Outer tube of a rod heater that slides into a hot aluminium plate from the rear. Depths are measured from the plate's rear face.
- The plate's bore is 16.2 wide and 1110 long, open at both ends. An insulating board stands 7 beyond its far end.
- Inside is a 380 V, 2.4 kW heating coil, 10.5 across, from depth 25 to 1087, packed in magnesia powder. The powder must be pressed hard and kept dry.
- A closing nose stands 6 out of the tube's far end. A flange 2 thick, fixed round the tube, lies on the plate's rear face, and a ceramic bead closes the rear end.
- The plate reaches 300 °C. The tube runs about 110 K hotter at full power, an estimate still to be tested.
- It is earthed through the flange, must grow freely, and must draw out after years of use.
- 600 a year.

Heat has to cross from this tube to the bore, so it fills the bore as nearly as it can and still slide: 16 in 16.2. The load on its surface is 2400 / (3.14 x 1.6 x 106) = 4.5 W/cm² on average.

The wall is 1 thick. That leaves 14 inside, and so 1.75 of magnesia between the coil and the earthed metal.

The tube reaches 1100 into the plate. With its nose it ends 4 short of the front face, clear of the board. At the rear it stands 6 out, so there are 4 beyond the flange for a weld on the outer side, and the flange's seat stays flat.

304 stands about 410 °C in air without a coating that could bake on to the bore, and it welds to nose and flange. The piece is a plain length of tube. After filling it is rolled down to 16, which packs the powder hard, and then annealed; that is work for a heater maker.

CAD program (FreeCAD, mm):

```python
"""Element sheath."""

import FreeCAD as App
import Part
from FreeCAD import Vector

SHEATH_D, SHEATH_WALL, SHEATH_IN, SHEATH_OUT = 16, 1, 1100, 6  # lengths from the flange's seat
FILL_D = SHEATH_D - 2 * SHEATH_WALL

base = Vector(0, 0, -SHEATH_IN)
length = SHEATH_IN + SHEATH_OUT

sheath = Part.makeCylinder(SHEATH_D / 2, length, base)
bore = Part.makeCylinder(FILL_D / 2, length, base)

result = sheath.cut(bore)
Part.show(result)
```
